- Housing of the end stop that limits a robot's swing on its base. A lug on the turning part hits a lever, which squeezes one of two rubber pads in this block.
- Datum: a vertical milled face on the base, and the lever's pivot on it.
- Lever: 14 wide, 25.4 thick, upright against that face. It rocks on a Ø8 pin square to the face, whose outer end this part holds.
- Pads: one on each side of the lever, 18 wide, 20 deep and 25 high, their middles 22 above the pivot. They must hold the lever upright.
- Base: M6 threads at ±33 across, 2 below and 28 above the pivot; Ø10 dowels at ±33, 13 above.
- The base's roof is 11 below the pivot, the turning part 37.8 above.
- Crash: 12 kN on the lever, 38 above the pivot.
- 1,000 a year.

The lever multiplies the blow: 12 × 38/22 = about 21 kN goes through a pad into one side of the block. That calls for steel. The block is milled from C45 flat bar in two set-ups and blackened.

It measures 82 × 44 and stands 34 off the base. Its height leaves 2 mm above the base's roof and 2.8 below the turning part. A channel 26 deep and 49 wide runs through it from top to bottom. Lever and pads add up to 50, so each pad is squeezed by 0.5 mm and the lever stands upright.

The channel leaves cheeks of 16.5 mm and an 8 mm back, with a blind hole 5.5 deep for the pivot pin. Four M6 screws clamp the block. Two Ø10 dowels through the cheeks take the blow: 21,000/(2 × 78.5) = 134 MPa of shear, which hardened pins carry. Their holes are reamed together with the base, so both dowels bear.

CAD program (OpenSCAD, mm):

```openscad
// Stop block. z is up. The base's milled face is the plane x = -88, from which the block stands toward -x; the lever's pivot is at y = 0, z = 167.

$fn = 96;

STOP_X = -88;
STOP_Z = 180;
STOP_BLOCK = [34, 82, 44];
STOP_BOLTS = [66, 30];
STOP_CHANNEL = 26;
STOP_DOWEL = 10;
STOP_PIN = 8;
STOP_PIN_IN = 5.5;  // the lever's pin is shut in between blind holes in block and base
LEVER_W = 14;
LEVER_PIVOT = 167;
J1_PAD = [20, 18, 25];
CLEAR = 6.6;  // M6
CHANNEL_W = LEVER_W + 2 * J1_PAD[1] - 1;
over = 0.2;

// A drilled hole, from its mouth down, with the drill's point below depth.
module drill(d, depth) {
    r = d / 2;
    rotate_extrude()
        polygon([[0, over], [0, -depth - 0.364 * r], [r, -depth], [r, over]]);
}

// A reamed hole, from its mouth down, with the rest of its pilot hole below depth.
module ream(d, depth) {
    r = d / 2;
    core = r - 0.1;
    rotate_extrude()
        polygon([
            [0, over],
            [0, -depth - 0.6 - 0.364 * core],
            [core, -depth - 0.6],
            [core, -depth],
            [r, -depth],
            [r, over]
        ]);
}

difference() {
    translate([STOP_X - STOP_BLOCK[0], -STOP_BLOCK[1] / 2, STOP_Z - STOP_BLOCK[2] / 2])
        cube(STOP_BLOCK);

    // channel
    translate([STOP_X, 0, STOP_Z])
        cube([2 * STOP_CHANNEL, CHANNEL_W, STOP_BLOCK[2] + 2 * over], center = true);

    for (j = [-1, 1]) {
        // screws
        for (k = [-1, 1])
            translate([STOP_X, j * STOP_BOLTS[0] / 2, STOP_Z + k * STOP_BOLTS[1] / 2])
                rotate([0, 90, 0])
                    drill(CLEAR, STOP_BLOCK[0] + 0.5);

        // dowels
        translate([STOP_X, j * STOP_BOLTS[0] / 2, STOP_Z])
            rotate([0, 90, 0])
                ream(STOP_DOWEL, STOP_BLOCK[0] + 0.5);
    }

    // stop pin
    translate([STOP_X - STOP_CHANNEL, 0, LEVER_PIVOT])
        rotate([0, 90, 0])
            ream(STOP_PIN, STOP_PIN_IN);
}
```
